Spilt liquid and ethanol must not run down the moving neck of a bench mixer into its works. The neck circles at 1.75 mm radius, up to 3,500 rpm, and can sink 1.5 mm; at its top it has a step 26 mm across and 1.4 mm high above a 27 mm body, closed by a flat plate on top. Measured down from that plate, a fixed upstand round the neck, 37.5 mm across outside, begins at 3.5 mm, and the drained floor round it lies at 8 mm, inside a collar 53 mm wide.

A seal joined to both neck and cover would flex 210,000 times an hour at full speed. This one is an umbrella that moves with the neck and touches nothing else.

Silicone bears alcohol and stretches. The 24.6 mm bore is pulled into the 26 mm step, and its edge, 1.7 mm thick, is squeezed by 0.3 mm under the plate. That makes the only seal, and nothing slides in it.

The skirt hangs 5.5 mm down and overlaps the upstand by 2 mm, so drips fall outside it. It is 44 mm across inside and 46 outside, which leaves about 1.4 mm to the upstand and at least 1.5 mm to the collar as it circles. When the neck sinks, 1 mm remains to the floor and 0.6 mm between roof and upstand. The section has no undercut, so a simple pressing mould that parts at the skirt's edge will do.

CAD program (CadQuery, mm):

```python
"""Boot. An umbrella that orbits with the neck and touches nothing else: its skirt hangs round the upstand and drips into the drained collar"""

import cadquery as cq

NECK_D = 27
BEAD_T = 1.4
BOOT_BORE, BOOT_T, SKIRT_D, SKIRT_H, BEAD_SQUEEZE = 24.6, 1, 44, 5.5, 0.3  # the boot is stretched into that step

bore, bead, skirt, roof = BOOT_BORE / 2, NECK_D / 2 + 1, SKIRT_D / 2, -BEAD_SQUEEZE
section = [
    (bore, BEAD_SQUEEZE), (bore, -BEAD_T), (skirt - 0.2, roof - BOOT_T), (skirt, -SKIRT_H), (skirt + BOOT_T, -SKIRT_H),
    (skirt + BOOT_T - 0.2, roof), (bead + 0.5, roof), (bead, BEAD_SQUEEZE),
]
boot = (
    cq.Workplane("XZ")
    .polyline(section).close()
    .revolve(360, (0, 0, 0), (0, 1, 0))
    .edges(cq.selectors.RadiusNthSelector(-2))  # outer rim of the roof
    .fillet(0.8)
)

result = boot
```
